When a robot's waist overruns, this piece on the turning body must hit a fixed pin and hold the drive's 2100 N m. Heights count from the pedestal's top, radii from the waist axis.

The pin stands at radius 168 under a polyurethane sleeve 38 across, from height 0 to 13. It should be met about 2° past ±166°, measured from the point opposite the pin.

The turning body has an upright slot, 30 wide and 14 deep, with its floor at radius 136. It is open below at height 20 and ends at 89, with corners of 6.5. Two M10 threads, 19 deep, lie in the floor at heights 32 and 70.

Below the turning body lies a fixed steel ring of radius 145, from height 0 to 18, which must not be touched. Chips and coolant are about. 300 a year.

The drive's push comes sideways, at 2100 / 0.1645 = 12.8 kN, so the slot's walls should take it and not the screws. I make the dog 29.96 thick for the 30 slot. That width also sets the angle: asin((15 + 19) / 168) = 11.7°, so it stops at 168.3°.

It is milled from C45 flat bar as one profile. The toe hangs down to height 3, which overlaps the sleeve by 10. Its back lies at radius 147, 2 outside the ring, and the part in the slot starts 3 above the ring.

At the lower screw's hole this push acts on a lever of 24, and the section there sees about 63 MPa, well within C45.

A swing at full speed is worse. At 163° a second, 30 kg held 1.6 m out bring 0.5 × 77 × 2.84² = 310 J. Even if the sleeve gave all its 9 mm, that is 34 kN on average. The drive pushes on all the while, which makes 47 kN, and about twice that at the peak: 94 kN and some 460 MPa. The arm's own mass, not counted here, adds to that, and normalised C45 yields at 305. So the dog as drawn holds the drive, but bends in a crash at full speed. Dog, pin and sleeve must be renewed after one, and the robot's manual must say so.

The upper leg is 14 thick, flush with the slot, and sinks its screw's head. The lower screw goes through the thick toe, where a counterbore 12 deep sinks the head 2 below the front. Only the head's upper edge stands out of the bevel, by 2 to 3, well above the pin.

CAD program (CadQuery, mm):

```python
"""Stop dog. x counts outward from the slot's floor, which lies at radius 136; y is the height, with the pedestal's top at 328; z runs across the slot."""

import cadquery as cq

PLAY = 0.04
CLEAR = {3: 3.4, 4: 4.5, 5: 5.5, 6: 6.6, 8: 9, 10: 11, 12: 13.5, 14: 15.5}

DOG_WIDTH = 30
DOG_BOLTS = (398, 360)
DOG_THICK, DOG_SEATS = DOG_WIDTH - PLAY, (4, 24)
DOG = [(11, 331), (36, 331), (36, 362), (24, 374), (14, 374), (14, 410), (0, 410), (0, 349), (11, 349)]  # x out of the slot, y up; its toe clears the waist ring

# The two inner corners, then the outer ones
inner_corners = cq.selectors.NearestToPointSelector((14, 374, DOG_THICK / 2)) + cq.selectors.NearestToPointSelector((11, 349, DOG_THICK / 2))
dog = (
    cq.Workplane("XY")
    .polyline(DOG)
    .close()
    .extrude(DOG_THICK)
    .edges(inner_corners)
    .fillet(6.5)
    .edges("|Z and (<X or >Y or <Y)")
    .fillet(1)
)

# Dog screws
for y, seat, rise in zip(DOG_BOLTS, DOG_SEATS, (10, 12)):
    dog = (
        dog.copyWorkplane(cq.Workplane("YZ", origin=(seat + rise, 0, 0)))
        .pushPoints([(y, DOG_THICK / 2)])
        .cboreHole(CLEAR[10], 17, rise)
    )

result = dog
```
